This is the rear half of a round robot base's white skin; 2,000 a year. It meets kicks, chair legs and wet mops.

Datum: floor, robot's axis; y forward, z up.

- Outside radius: 249 at z 28, 253 at z 42, 257.5 at z 132, 258 at the top. The front half begins at y 0.
- Aluminium deck, radius 248, top at z 220: M4 at (±16, −218), flat rests at (±120, −203).
- Bottom plate, underside at z 33: M4 at (±184, −142) and (0, −238.5).
- Top cover: 4 × 3 mm foam strip on radius 253, underside at z 234.
- Two charging strips, 120 × 12 mm, at z 71 and 96: M3 feet at x ±71, y −234. Their backing screws on at x ±30, y −240, z 83.5. Dock push: 10 N each.
- Infrared receiver at z 180: 36 × 5 mm view, screws at x ±28, y −242.
- Behind a 156 × 39 mm hatch at z 211: switch, button and charge socket at x −32, 4 and 36, z 203.

A curved skin with this many fixings calls for injection moulding. PC-ABS takes the knocks. The half shell draws straight to the rear, so its bosses, tabs and openings point that way; only the lower tabs' upright holes need pins in the mould. The wall is 3 mm.

The shell hangs on the deck by its upper tabs; two are screwed and two only rest on it. The lower tabs pass 1.25 mm under the bottom plate, with 5.8 mm holes for 5 mm screw shoulders. Over the 190 mm between the levels, a 25 K rise lengthens the plastic by about 0.3 mm, and fixed tabs would bow it. All tabs end in ramps, so the shell slides on.

The controls sit in a moulded pocket behind the hatch, which two pairs of magnets hold. The strips' feet screw into metal inserts, because they carry the charging leads.

Along the top edge a 0.9 mm ridge presses into the 3 mm foam, a squeeze of 30%. Its flanks slope so that water runs off.

The two ends beside the front half need backing. Even if the plain wall were clamped at the outer lower tabs, 170 mm away, a push of 10 N at the seam would bend it in by about 7 mm, off the foam and on to the deck's rim. So each end has a 2 mm thick rib at z 217 that fills the room between the wall and x ±248.5 and meets the deck after 0.5 mm.

That rib backs only the top. At wheel height the drive wheel's tyre runs 24 mm behind the wall, and a kick of some 35 N would still press the end on to it. So each end also has two such ribs at z 60 and 110, which reach in to x ±244, 16 mm clear of the tyre, and run 10 mm past the seam, 0.3 mm inside the front half's wall. The front half's designer is asked for a closed pocket round each: 3 mm high, from x ±243.7 out to the wall, at least 11 mm deep and flared at the mouth. Its walls must run forward until they meet the skin, or that half won't leave its mould. Without the pockets, a kick on this half still reaches the tyre. The pockets open to the rear, so the halves still slide on, and the two ends then brace each other like an arch. A push of 100 N at the seam, at wheel height, must be tried on the first pair and leave the tyre free.

CAD program (build123d, mm):

```python
"""Rear shell."""

import functools
import math
from build123d import *

SIDES = (1, -1)  # right, left
GAP = 0.3  # between mouldings
CLEAR = {3: 3.4, 4: 4.5, 5: 5.5, 6: 6.6}  # ISO 273 clearance holes
PT_PILOT = 2.8
PT_BOSS = 7
INSERTS = {3: (4, 4), 4: (5, 8)}  # hole and length of heat-set inserts; the boss is twice the hole
BASE_R, BASE_TOP, BASE_WALL, RIM_ROUND = 258, 240, 3, 5
SKIRT_R, SKIRT_Z, KNEE_R, KNEE_Z, CREASE_R, CREASE_Z = 249, 28, 253, 42, 257.5, 132
SHELL_TOP = BASE_TOP - RIM_ROUND - 1  # the top cover reaches out over the shells, so that spills run off outside
LEDGE_R = 248
RIDGE_R = 253
RIDGE_H = 0.9
HATCH_W, HATCH_H, HATCH_Z = 156, 40, 211
POCKET_Y, SWITCH_Z, MASTER_X, START_X, SOCKET_X = -234, 203, -32, 4, 36
MAGNET_X, MAGNET_Y, MAGNET_Z, MAGNET_SEAT = 40, -239, 222, 6.2
SLIT_W, SLIT_H, SLIT_Z = 36, 5, 180
DOCK_SCREW_X, DOCK_Y = 28, -242
STRIP_L = 120
STRIP_W = 12
STRIP_ZS = (96, 71)
STRIP_FOOT_Y, STRIP_SCREW_X, CARRIER_Y, CARRIER_SCREW_X = -234, 71, -240, 30
CARRIER_Z = sum(STRIP_ZS) / 2
LOW_TABS, HIGH_TABS = [(-184, 142), (0, 238.5), (184, 142)], [(-120, 203), (120, 203)]  # of each shell
REAR_TABS = [(-16, 218), (16, 218)]  # the rear shell's own two upper tabs, screwed to the deck
TAB_W, TAB_LAND, TAB_DRAFT, TAB_NOSE, TAB_LEAD = 18, 5.5, 0.5, 5, 1.5  # each ends in a ramp
TAB_PIN_L = 5
TAB_PIN_HOLE = 5.8
RIB_T, RIB_DRAFT = 2, 0.25  # at the nose; with so little draft the ribs stay thinner than the wall
SEAM_RIBS = [(217, 248.5, -GAP / 2), (110, 244, 10), (60, 244, 10)]  # z, x of the inner edge, y of the nose
PLATE_Z = 33
PLATE_T = 6
DECK_Z = 214
DECK_TOP = DECK_Z + PLATE_T
WALL = 2.5
FRONT = (0, 1, 0)


def tan(angle):
    return math.tan(math.radians(angle))


def across(y):
    """The plane at y with the product's x and z as its axes; it looks to the rear."""
    return Plane.XZ.offset(-y)


def rounded(points):
    """A polygon through (x, y, corner radius)."""
    with BuildSketch() as s:
        with BuildLine():
            Polyline([p[:2] for p in points], close=True)
        make_face()
        for x, y, radius in points:
            if radius:
                fillet(s.vertices().sort_by_distance((x, y, 0))[0], radius)
    return s.sketch


def both_sides(points):
    return [*points, *[(-x, *rest) for x, *rest in points[::-1]]]


def boss(diameter, length, bore, depth):
    """A drafted boss along z with its cored end at z = 0."""
    with BuildPart() as p:
        with BuildSketch():
            Circle(diameter / 2)
        extrude(amount=length, taper=-1)
        with BuildSketch():
            Circle(bore / 2)
        extrude(amount=depth, mode=Mode.SUBTRACT)
    return p.part


def insert_boss(thread, length, spare):
    hole, depth = INSERTS[thread]
    return boss(2 * hole, length, hole, depth + spare)


STANDING = (Align.CENTER, Align.CENTER, Align.MIN)
LOW_SHELL_SCREWS = [(x, s * y) for s in SIDES for x, y in LOW_TABS]
HIGH_SHELL_SCREWS = HIGH_TABS + [(x, -y) for x, y in REAR_TABS]


@functools.cache
def drum(inset=0):
    """The base's outer body, or what lies inset inside it."""
    with BuildPart() as p:
        with BuildSketch(Plane.XZ):
            add(rounded([(0, SKIRT_Z, 0), (SKIRT_R - inset, SKIRT_Z, 0), (KNEE_R - inset, KNEE_Z, 40), (CREASE_R - inset, CREASE_Z, 0),
                         (BASE_R - inset, BASE_TOP, 0), (0, BASE_TOP, 0)]))
        revolve()
    return p.part


def within(shape, body):
    with BuildPart() as p:
        add(shape)
        add(body, mode=Mode.INTERSECT)
    return p.part


def shell_tab(ramp, fixed):
    """ramp: 1 on a low tab, whose nose slopes on top, -1 on a high one."""
    tip = -TAB_LAND - TAB_NOSE
    with BuildPart() as p:
        with BuildSketch(across(tip)):
            Rectangle(TAB_W, WALL + 2 * tip * tan(TAB_DRAFT))
        extrude(amount=-55, taper=-TAB_DRAFT)
        with BuildSketch(Plane.YZ):
            Polygon((tip, ramp * (WALL / 2 - TAB_LEAD)), (-TAB_LAND, ramp * WALL / 2), (tip, ramp * WALL / 2), align=None)
        extrude(amount=TAB_W, both=True, mode=Mode.SUBTRACT)
        if fixed:
            with BuildSketch():
                if ramp > 0:
                    Circle(TAB_PIN_HOLE / 2)
                else:
                    Polygon(*both_sides([(CLEAR[4] / 2 + 0.4, tip), (CLEAR[4] / 2, 0)]), align=None)
                    Circle(CLEAR[4] / 2)
            extrude(amount=WALL, both=True, mode=Mode.SUBTRACT)
    return p.part


def shell_tabs(way):
    """A shell hangs on the deck by its high tabs. The low ones pass 1.25 under the bottom plate and float on their screws' shoulders"""
    with BuildPart() as p:
        for tabs, z, ramp in ((LOW_TABS, PLATE_Z - TAB_PIN_L / 2, 1), (HIGH_TABS + (REAR_TABS if way < 0 else []), DECK_TOP + WALL / 2, -1)):
            for x, y in tabs:
                tab = shell_tab(ramp, (x, way * y) in LOW_SHELL_SCREWS + HIGH_SHELL_SCREWS)
                with Locations(Location((x, way * y, z), 90 - 90 * way)):
                    add(tab)
        add(drum(BASE_WALL / 3), mode=Mode.INTERSECT)
    return p.part


def half_shell(way):
    """The front (1) or rear (-1) half of the drum's wall, with a ledge for the top cover's seal."""
    wall = BASE_R - BASE_WALL / 2
    with BuildPart() as p:
        add(drum())
        add(drum(BASE_WALL), mode=Mode.SUBTRACT)
        split(bisect_by=Plane.XY.offset(SHELL_TOP), keep=Keep.BOTTOM)
        with BuildSketch(Plane.XZ):  # its flanks lead in under the seal and shed water
            Polygon((BASE_R - GAP, SHELL_TOP), (RIDGE_R, SHELL_TOP + RIDGE_H), (LEDGE_R, SHELL_TOP), (LEDGE_R, SHELL_TOP - 1.5), (wall, SHELL_TOP - 3), align=None)
        revolve()
        split(bisect_by=Plane((0, way * GAP / 2, 0), z_dir=(0, way, 0)))
        add(shell_tabs(way))
    return p.part


def service_pocket(grow=0):
    """The room behind the hatch"""
    with BuildPart() as p:
        with BuildSketch(across(POCKET_Y + grow)):
            with Locations((0, HATCH_Z)):
                RectangleRounded(HATCH_W + 2 * grow, HATCH_H - 1 + 2 * grow, 4 + grow)
        extrude(amount=35, taper=-1)
    return p.part


STRIP_SCREWS = [(s * STRIP_SCREW_X, z) for z in STRIP_ZS for s in SIDES]
CARRIER_SCREWS = [(s * CARRIER_SCREW_X, CARRIER_Z) for s in SIDES]
DOCK_SCREWS = [(s * DOCK_SCREW_X, SLIT_Z) for s in SIDES]
MAGNETS = [(s * MAGNET_X, MAGNET_Z) for s in SIDES]


def rear_shell_bosses():
    """For contacts, carrier and dock sensor"""
    with BuildPart() as p:
        with Locations(across(STRIP_FOOT_Y)), Locations(STRIP_SCREWS):
            add(insert_boss(3, 15, 4.5))
        for y, places in ((CARRIER_Y, CARRIER_SCREWS), (DOCK_Y, DOCK_SCREWS)):
            with Locations(across(y)), Locations(places):
                add(boss(PT_BOSS, 18, PT_PILOT, 10.5))
        add(drum(BASE_WALL / 3), mode=Mode.INTERSECT)
    return p.part


def contact_recesses():
    with BuildPart() as p:
        with BuildSketch(across(-230)):
            with Locations([(0, z) for z in STRIP_ZS]):
                SlotOverall(STRIP_L + 10, STRIP_W + 5)
        extrude(amount=35)
        add(drum(0.7), mode=Mode.SUBTRACT)
    return p.part


def seam_ribs():
    """They back the shell's ends: the top one meets the deck, the lower ones enter pockets behind the front half's wall."""
    with BuildPart() as front_wall:  # with its gap
        with Locations((0, -GAP / 2, 0)):
            Box(2 * BASE_R, 20, BASE_TOP, align=(Align.CENTER, Align.MIN, Align.MIN))
        add(drum(BASE_WALL + GAP), mode=Mode.SUBTRACT)
    with BuildPart() as p:
        for z, x, nose in SEAM_RIBS:
            with BuildSketch(across(nose)):
                with Locations([(s * (x + 10), z) for s in SIDES]):
                    Rectangle(20, RIB_T)
            extrude(amount=100, taper=-RIB_DRAFT)
        add(drum(BASE_WALL / 3), mode=Mode.INTERSECT)
        add(front_wall.part, mode=Mode.SUBTRACT)
    return p.part


with BuildPart() as p:
    add(half_shell(-1))
    add(seam_ribs())
    add(within(service_pocket(BASE_WALL), drum(BASE_WALL / 3)))
    add(service_pocket(), mode=Mode.SUBTRACT)
    add(rear_shell_bosses())
    with Locations([Plane((x, MAGNET_Y, z), z_dir=FRONT) for x, z in MAGNETS]):
        add(boss(10, POCKET_Y - MAGNET_Y + 1, MAGNET_SEAT, 3))
        Cylinder(2, POCKET_Y - MAGNET_Y, align=STANDING, mode=Mode.SUBTRACT)
    add(contact_recesses(), mode=Mode.SUBTRACT)
    with BuildSketch(across(-225)):
        with Locations([(0, z) for z in STRIP_ZS]):
            Rectangle(STRIP_L + 2 * GAP, STRIP_W + 2 * GAP)
        with Locations((0, SLIT_Z)):
            SlotOverall(SLIT_W, SLIT_H)
        with Locations((MASTER_X, SWITCH_Z)):
            Rectangle(28.2, 11.2)  # cut-out of KCD3 size
        with Locations((START_X, SWITCH_Z)):
            Circle(6.1)
        with Locations((SOCKET_X, SWITCH_Z)):
            Circle(8.1)  # GX16 panel hole
    extrude(amount=40, mode=Mode.SUBTRACT)

result = p.part
```
